Closing a small quadcopter's body from below and housing its battery is the job, 300,000 times a year, with the datum on the floor under the body's centre, y rearward and z up. The upper half meets it at z 12.5, in an outline of 5.5 mm radius lobes round (±17, ±17), where 1.4 mm screws go up and the arms' rings press down with up to 22 N; a nose 15 mm wide, open below, reaches forward to y -19. The pack slides in from behind up to y -10.9, 23.4 mm wide at the mouth (y 15.3), from z 2.55 to 10.95, with a 1.1 mm rib on top up to z 12.65 and a 0.7 mm barb below at y 13.5; a plug 5.6 x 1.8 x 4.4 mm hangs from the circuit board at x 6, y -13, z 8.7, in front of it, and a thumb pushes down on that board (underside z 19.3) with 20 N near y 11.

The pack decides the shape: a drafted tunnel in a belly box 25.8 mm wide, under a plate 1.1 mm thick. It is moulded in ABS, and one slide drawn out to the rear forms the tunnel with the groove for the pack's rib.

Two 1 mm slots free a tongue in the tunnel's floor, 12 mm wide, as the catch. The barb bends it by 0.7 mm at 8.5 mm from its root, which is 1.05 mm thick: 1.5 × 1.05 × 0.7 / 8.5² = 1.5 % strain, which ABS stands.

A T-slot with a lead-in slides over the plug as the body closes, and takes the pack's push off the solder joints. A cross rib 1.1 mm thick rises to the board at y 11. Over the 23.6 mm tunnel, the thumb's 20 N bends it at about 15 MPa. A second rib backs the board further forward. A curved chin closes the nose, and a rim surrounds each screw head.

The model, in CadQuery:

```python
"""Lower shell."""

import cadquery as cq
from math import acos, atan2, cos, radians, sin, sqrt, tan

HINGE_XY = 17
WALL = 0.95
DRAFT = 0.6
SLOPE = tan(radians(DRAFT))
GAP = 0.1
SPLIT_Z = 12.5
LOBE_R = 5.5
WAIST_X, WAIST_R = 16.2, 6
END_Y, END_R = 15.3, 3.5
CREASE = 0.2  # each hollow bites this far into its lobe, and leaves a ridge
NOSE_X = 7.5
NOSE_Y = -19
CHIN_Z, CHIN_RISE = 14, 2
LENS_Z = 18.7
LIGHT_W, LIGHT_Z = 5, (17.4, 19.4)  # window of the status lights in the tail
CLEAR_D = 1.7
PLATE_Z, LIP_T = 11.4, 1.1
BELLY_X, BELLY_FRONT, BELLY_Z, BELLY_R = 12.9, -15, 1.5, 0.8
BAY_X, BAY_Z, BAY_FRONT = 11.8, (BELLY_Z + WALL, PLATE_Z - 0.05), BELLY_FRONT + 1.1  # at the mouth
CATCH_W = 12
CATCH_L = 8.5
CATCH_Y = 13.5
CATCH_SLOT = 1
SPINE_W, SPINE_H = 1.1, 1.35  # a rib on the pack's lid, in a groove of the bay's roof: holds the pack down, and lets it in one way up only
PACK_FRONT = -10.9
PACK_LID_Z = 10
SUPPLY_X, SUPPLY_Z, SUPPLY_PITCH, SUPPLY_PIN = 6, 8.7, 2, 1  # two-pole battery connector with 1.0 mm pins at 2.0 mm, as BT2.0
SUPPLY_PLUG = (5.6, 1.8, 4.4)
BRACE_T, BRACE_X = 1.1, 11.5  # cross ribs that back the board under the keys
BRACE_LEAD, BRACE_LEAD_H = 0.4, 2  # their lead-in
FLEX_NOTCH, FLEX_Z = 4.6, 15  # for the camera's tail, in the front rib
BOARD_Z, BOARD_T = 19.3, 0.8
BOARD_TOP = BOARD_Z + BOARD_T
SWITCH_BODY = (3, 2.5, 1.2)
MODULE, MODULE_Y = (16, 16, 0.8), 2


def slab(x0, x1, y0, y1, z0, z1):
    return cq.Workplane("XY", origin=(x0, y0, z0)).box(x1 - x0, y1 - y0, z1 - z0, centered=False)


def tapered(x0, x1, y0, y1, z0, z1, draft=DRAFT):
    """A block that has these sides at z0 and narrows toward z1."""
    lean = abs(z1 - z0) * tan(radians(draft))
    return (
        cq.Workplane("XY", origin=((x0 + x1) / 2, (y0 + y1) / 2, z0))
        .rect(x1 - x0, y1 - y0)
        .workplane(offset=z1 - z0)
        .rect(x1 - x0 - 2 * lean, y1 - y0 - 2 * lean)
        .loft(ruled=True)
    )


def body_plan(z):
    """Four round lobes, joined by hollow arcs to the waist and to the two ends."""
    lobe = cq.Vector(HINGE_XY, HINGE_XY)
    waist = cq.Vector(WAIST_X + WAIST_R, HINGE_XY - sqrt((LOBE_R + WAIST_R - CREASE) ** 2 - (WAIST_X + WAIST_R - HINGE_XY) ** 2))
    end = cq.Vector(HINGE_XY - sqrt((LOBE_R + END_R - CREASE) ** 2 - (END_Y + END_R - HINGE_XY) ** 2), END_Y + END_R)

    def ridge(centre, r, way):
        toward = centre - lobe
        span = toward.Length
        turn = acos((span**2 + LOBE_R**2 - r**2) / (2 * span * LOBE_R))
        angle = atan2(toward.y, toward.x) + way * turn
        return lobe + cq.Vector(cos(angle), sin(angle)) * LOBE_R

    def middle(centre, r, p, q):
        return centre + ((p - centre) + (q - centre)).normalized() * r

    a, b, c, d = cq.Vector(WAIST_X, waist.y), ridge(waist, WAIST_R, 1), ridge(end, END_R, -1), cq.Vector(end.x, END_Y)
    tip = lobe + cq.Vector(1, 1).normalized() * LOBE_R
    quarter = [a, middle(waist, WAIST_R, a, b), b, tip, c, middle(end, END_R, c, d), d]

    plan = cq.Workplane("XY", origin=(0, 0, z)).moveTo(a.x, -a.y)
    for sx, sy in ((1, 1), (-1, 1), (-1, -1), (1, -1)):
        p = [(sx * v.x, sy * v.y) for v in quarter][:: sx * sy]
        plan = (
            plan.lineTo(*p[0])
            .threePointArc(p[1], p[2])
            .threePointArc(p[3], p[4])
            .threePointArc(p[5], p[6])
        )
    return plan.close()


def chin(rise=0.0):
    """The cylinder whose underside is the nose's round lower edge."""
    r = (NOSE_X**2 + CHIN_RISE**2) / (2 * CHIN_RISE)
    return cq.Workplane("XZ", origin=(0, 5, CHIN_Z + r)).circle(r - rise).extrude(30)


def loft_rims(rims):
    return cq.Workplane(obj=cq.Solid.makeLoft([cq.Wire.makePolygon(rim, close=True) for rim in rims], True))


def bay(front=BAY_FRONT, rear=END_Y + 1, x=BAY_X):
    """The battery's tunnel, drafted along y."""
    rims = []
    for y in (front, rear):
        k = (END_Y - y) * SLOPE
        rims.append([(k - x, y, BAY_Z[0] + k), (x - k, y, BAY_Z[0] + k), (x - k, y, BAY_Z[1] - k), (k - x, y, BAY_Z[1] - k)])
    return loft_rims(rims)


def spine(front=BAY_FRONT + 1.5, rear=END_Y + 1):
    """The groove in the bay's roof, drafted like it."""
    rims = []
    for y in (front, rear):
        k = (END_Y - y) * SLOPE
        x, z = SPINE_W / 2 + GAP / 2 + (y - front) * SLOPE, BAY_Z[1] + SPINE_H - k
        rims.append([(-x, y, PACK_LID_Z + GAP), (x, y, PACK_LID_Z + GAP), (x, y, z), (-x, y, z)])
    return loft_rims(rims)


def bay_room():
    """The tunnel with its groove, less the bulkhead at its front that backs the battery plug.."""
    w, z = SUPPLY_PLUG[0] / 2 + 1.2, SUPPLY_Z - SUPPLY_PLUG[2] / 2 - 1.2
    return bay().union(spine()).cut(slab(SUPPLY_X - w, SUPPLY_X + w, BAY_FRONT - 1, PACK_FRONT - GAP, z, SPLIT_Z))


def plug_slot():
    """The T-slot, with a lead-in, that slides over the battery plug as the shells close, and takes the pack's push and pull off the board.."""
    w, t, h = SUPPLY_PLUG
    x, pins = w / 2 + GAP, (SUPPLY_PITCH + SUPPLY_PIN) / 2 + 2 * GAP
    return (
        tapered(-x, x, BAY_FRONT, BAY_FRONT + t + GAP, SUPPLY_Z - h / 2 - GAP, SPLIT_Z + 1, -DRAFT)
        .union(tapered(-x, x, BAY_FRONT, BAY_FRONT + t + GAP, SPLIT_Z - 0.7, SPLIT_Z, -30))
        .union(tapered(-pins, pins, BAY_FRONT + 1, PACK_FRONT + 3, SUPPLY_Z - 1, SPLIT_Z + 1, -DRAFT))
        .translate((SUPPLY_X, 0, 0))
    )


def brace(y, flat):
    """A cross rib from the bay's walls up to the board, which takes a finger's push from behind a key's switch.."""
    side = [(BRACE_X, SPLIT_Z), (BRACE_X - 0.1, SPLIT_Z + 0.5), (flat, BOARD_Z)]
    rib = (
        cq.Workplane("XZ", origin=(0, y, 0))
        .polyline(side + [(-x, z) for x, z in reversed(side)])
        .close()
        .extrude(BRACE_T, both=True)
        .intersect(tapered(-2 * BRACE_X, 2 * BRACE_X, y - BRACE_T / 2, y + BRACE_T / 2, BOARD_Z, SPLIT_Z, -DRAFT))
    )
    # lead-in on the outer face, which passes the lights or the video socket as the shells close
    out = 1 if y > MODULE_Y else -1
    wedge = (
        cq.Workplane("YZ", origin=(0, y + out * BRACE_T / 2, BOARD_Z))
        .polyline([(-out * BRACE_LEAD, 0), (out * BRACE_LEAD, -2 * BRACE_LEAD_H), (out * BRACE_LEAD, 0)])
        .close()
        .extrude(BRACE_X, both=True)
    )
    return rib.cut(wedge)


def catch_cuts():
    """Two slots free the catch in the bay's floor."""
    z = (BELLY_Z - 1, BAY_Z[0] + 1)
    slots = [slab(x - CATCH_SLOT / 2, x + CATCH_SLOT / 2, CATCH_Y - CATCH_L, END_Y + 1, *z) for x in ((CATCH_W + CATCH_SLOT) / 2, -(CATCH_W + CATCH_SLOT) / 2)]
    return [*slots, slab(-1.6, 1.6, CATCH_Y - 3, CATCH_Y, *z)]


def make_lower_shell():
    part = body_plan(SPLIT_Z).extrude(PLATE_Z - SPLIT_Z).faces("<Z").edges().fillet(0.6)
    belly = (
        tapered(-BELLY_X, BELLY_X, BELLY_FRONT, END_Y, PLATE_Z + 0.7, BELLY_Z)
        .edges()
        .filter(lambda e: e.Center().z < PLATE_Z and e.Center().y < END_Y - 1)
        .fillet(BELLY_R)
    )
    part = part.union(belly)
    # chin that closes the nose from below
    chin_x = NOSE_X - WALL - 0.2
    part = part.union(chin().cut(chin(WALL)).intersect(slab(-chin_x, chin_x, NOSE_Y + WALL + 0.2, WALL - END_Y, 0, LENS_Z)))
    part = part.union(slab(-chin_x, chin_x, -END_Y, WALL - END_Y, SPLIT_Z, LENS_Z).cut(chin(WALL / 2)))
    # lips that locate the upper shell
    lip_x = WAIST_X - WALL - GAP
    for x in (lip_x - LIP_T, -lip_x):
        part = part.union(tapered(x, x + LIP_T, -5, 5, SPLIT_Z, SPLIT_Z + 1.4, 3))
    part = part.union(tapered(0.15 - LIGHT_W / 2, LIGHT_W / 2 - 0.15, END_Y - 1.1, END_Y, SPLIT_Z, LIGHT_Z[0]))
    # ribs behind the two switches, and the hood over the roof's groove
    front_y, rear_y = MODULE_Y - MODULE[1] / 2 - 1, MODULE_Y + MODULE[1] / 2 + 1
    notch = tapered(-FLEX_NOTCH / 2, FLEX_NOTCH / 2, front_y - 1, front_y + 1, FLEX_Z, BOARD_TOP, -DRAFT)
    part = part.union(brace(front_y, FLEX_NOTCH / 2 + 1.2).cut(notch))
    part = part.union(brace(rear_y, SWITCH_BODY[0] / 2 + 0.5))
    part = part.union(tapered(-SPINE_W / 2 - 1.5, SPINE_W / 2 + 1.5, BAY_FRONT + 0.4, END_Y - 0.5, SPLIT_Z, BAY_Z[1] + SPINE_H + WALL, 5))
    # battery bay with the plug's bulkhead
    for room in (bay_room(), plug_slot(), *catch_cuts()):
        part = part.cut(room)
    # screw holes with a rim round each head
    rim = (
        cq.Workplane("XZ")
        .polyline([
            (1.5, PLATE_Z),
            (2.5, PLATE_Z),
            (2.5 - 1.1 * tan(radians(5)), PLATE_Z - 1.1),
            (1.5 + 1.1 * tan(radians(2)), PLATE_Z - 1.1),
        ])
        .close()
        .revolve(360, (0, 0), (0, 1))
    )
    hole = cq.Workplane("XY", origin=(0, 0, PLATE_Z - 1)).circle(CLEAR_D / 2).extrude(SPLIT_Z - PLATE_Z + 1)
    for x in (-HINGE_XY, HINGE_XY):
        for y in (-HINGE_XY, HINGE_XY):
            part = part.union(rim.translate((x, y, 0))).cut(hole.translate((x, y, 0)))
    return part


result = make_lower_shell()
```
